An air gripper and a robot's tool flange have different screw patterns. This piece joins them. Datum: flange face z = 0, z toward the gripper, centred on the flange axis.

- Flange: 20 H7 recess 9 mm deep; four M5 threads on a 31.5 mm circle, at 45° to x; 5 mm dowel hole at x = 15.75.
- Gripper: flat base, 40 mm along x and 68 along y. Two M5 screws at y = ±19 stand 10 mm out of it. It has a 5 mm dowel hole at x = 15.75.
- Gripper and work bend the joint with up to 5 N m.
- The gripper must return to the same place after removal.
- The piece counts against the payload, so keep it light.
- Indoor use.
- 1,000 a year.

The load is small and every gram comes off the payload, so the adapter is 6061-T6 aluminium. It is a 50 mm disc, 21 mm high, turned in one piece with its spigot.

The spigot is 19.97 mm across and 4 mm long, and centres the piece in the flange's recess. The four flange screws go in from the gripper's side. Their heads sink into 10 mm bores, 12 mm deep, so the gripper's base lies flat over them and 9 mm of metal stays under each head.

Two M5 threads, 12 mm deep, take the 10 mm of screw that stands out of the gripper. They sit on the y axis, between the sunk heads. One 5 mm reamed hole runs right through at x = 15.75, so a single long dowel joins flange, adapter and gripper. With the spigot it clocks the adapter on the flange.

The gripper has no spigot, and its screws have 0.25 mm of play all round in their 5.5 mm holes, 24.7 mm from the dowel. With that dowel alone it could turn by 0.6° each way, and wouldn't return to the same place. So a second dowel, 5 m6 and 10 mm long, stands 5 mm out of the gripper's base and enters a slot at x = -14: 5 H9 wide, 5.4 mm long along x and 6 mm deep from the gripper's side. Its play across the slot is at most 0.03 mm, 29.75 mm from the long dowel, which leaves about 0.03° each way. The gripper's maker is asked for the hole into which this dowel is pressed: 5 N7, 5 mm deep, at x = -14 in the base.

The part in FreeCAD (millimetres):

```python
"""Gripper adapter."""

import math
import FreeCAD as App
import Part
from FreeCAD import Vector


def polar(radius, angle):
    return radius * math.cos(math.radians(angle)), radius * math.sin(math.radians(angle))


def ring(pcd, count, start=0):
    return [polar(pcd / 2, start + 360 * k / count) for k in range(count)]


PITCH = {5: 0.8}
CLEAR = {5: 5.5}
TAP_RUNOUT = 3  # pitches of drilled hole under a thread
LEAD_IN = 0.5
PILOT_PLAY = 0.03
DOWEL_RUN = 0.2  # of a dowel, each way along its slot
FLANGE_RECESS = 20
FLANGE_PCD = 31.5
FLANGE_DOWEL = 5
FLANGE_SCREWS, FLANGE_PIN = ring(FLANGE_PCD, 4, start=45), [(FLANGE_PCD / 2, 0)]
ADAPTER_D, ADAPTER_H, GRIPPER_SCREWS = 50, 21, [(0, -19), (0, 19)]
GRIPPER_PIN, GRIPPER_PIN_SLOT = (-14, 0), 6  # a second dowel stands 5 out of the gripper; its slot, this deep, points to the long dowel


def holes(d, places, to):
    """Round cutters from the top of the adapter down to a level."""
    return [Part.makeCylinder(d / 2, ADAPTER_H - to, Vector(x, y, to)) for x, y in places]


def slot_outline(d, centre, level):
    x, y = centre
    r = d / 2
    left, right = x - DOWEL_RUN, x + DOWEL_RUN
    a, b = Vector(left, y - r, level), Vector(right, y - r, level)
    c, e = Vector(right, y + r, level), Vector(left, y + r, level)
    return Part.Wire([
        Part.LineSegment(a, b).toShape(),
        Part.Arc(b, Vector(right + r, y, level), c).toShape(),
        Part.LineSegment(c, e).toShape(),
        Part.Arc(e, Vector(left - r, y, level), a).toShape(),
    ])


ADAPTER_SPIGOT = 4

spigot_d = FLANGE_RECESS - PILOT_PLAY
spigot = Part.makeCylinder(spigot_d / 2, ADAPTER_SPIGOT, Vector(0, 0, -ADAPTER_SPIGOT))
spigot = spigot.makeChamfer(LEAD_IN, [e for e in spigot.Edges if e.CenterOfMass.z < -ADAPTER_SPIGOT + 0.01])
body = Part.makeCylinder(ADAPTER_D / 2, ADAPTER_H)
body = body.makeChamfer(LEAD_IN, [e for e in body.Edges if isinstance(e.Curve, Part.Circle)])
adapter = body.fuse(spigot).removeSplitter()

# flange screws
adapter = adapter.cut(holes(CLEAR[5], FLANGE_SCREWS, -1))
# screw heads
adapter = adapter.cut(holes(10, FLANGE_SCREWS, 9))
# gripper screws
thread_end = ADAPTER_H - 12
adapter = adapter.cut(holes(5 - PITCH[5], GRIPPER_SCREWS, thread_end - TAP_RUNOUT * PITCH[5]))
adapter = adapter.cut(holes(5, GRIPPER_SCREWS, thread_end))
# dowel
adapter = adapter.cut(holes(FLANGE_DOWEL, FLANGE_PIN, -1))
# slot of the gripper's dowel
slot = Part.Face(slot_outline(FLANGE_DOWEL, GRIPPER_PIN, ADAPTER_H - GRIPPER_PIN_SLOT))
adapter = adapter.cut(slot.extrude(Vector(0, 0, GRIPPER_PIN_SLOT)))

result = adapter
Part.show(result)
```
